Technicians climb a buoy's aluminium tower from the deck, and need a foothold at two of its corners, 40 a year in all. At each corner two horizontal rails meet at right angles; their lower edges lie 554 mm above the deck's edge, and the lines of those edges cross 971 mm from the buoy's axis. The rails are 50 by 50 by 5 mm angle with its corner at the top, 602 mm above the deck's edge; the lines of these corners cross 950 mm from the axis. From there the upper flange slopes inward and down, and ends 24 mm above the lower edges; the lines of its inner edges cross 884 mm from the axis. The foothold bridges the corner, about 830 mm from the axis. It carries a person of 1,000 N in wet boots, in salt spray, and is painted with the tower.

At that distance from the axis the rails' corners are about 210 to 270 mm apart, so a straight piece 320 mm long reaches over both. It is 30 by 12 mm flat bar, sawn square at both ends, with two corners rounded and no other work on it.

The bar lies flat on the rails' corners as the tread, and its thickness gives the depth in bending. Its section modulus is 30 × 12² / 6 = 720 mm³. With 1,000 N in the middle of the longest span, the stress is 1,000 × 270 / 4 / 720 mm³ = 94 MPa. Unwelded 6061-T6 yields at about 240 MPa. The welds, which soften the alloy, are at the rails, where the bending is small.

Under the rails the foothold would have too little room for a boot. Their upper flanges would overhang the tread, 815 to 845 mm from the axis, with only 24 mm below them. They would leave 2 × (884 − 845) = 78 mm of it open at its outer edge and 138 mm at its inner one, while a boot is about 110 mm wide. So the foothold lies on top of the rails, which a boot can pass over until its sole rests firmly. An angle won't do there: the rails are in the way of a hanging flange, and one that stands up at the inner edge stops the boot after 27 mm of tread. The tread's two outer corners stand out past the rails, and are rounded to 10 mm.

The same alloy family as the rails welds readily to them and sets up no corrosion couple. The flat bar has no pocket for water and can be painted on every face. Smooth paint is slippery under wet boots, so the tread has anti-slip grit in its last coat.

CAD program (FreeCAD, mm):

```python
"""Step, drawn along z from one end, with the tread's outer edge on the z axis. On top of the rails z lies level, x points down and y points toward the buoy's axis."""

import FreeCAD as App
import Part
from FreeCAD import Vector

step_w = 30
step_t = 12
step_length = 320
step_round = 10  # the outer corners stand out past the rails

# The tread, at x = 0, has anti-slip grit in its last coat of paint
step = Part.makeBox(step_t, step_w, step_length)
outer_corners = [
    e for e in step.Edges
    if abs(e.BoundBox.XLength - step_t) < 0.001 and abs(e.CenterOfMass.y) < 0.001
]
step = step.makeFillet(step_round, outer_corners)

result = step
Part.show(result)
```
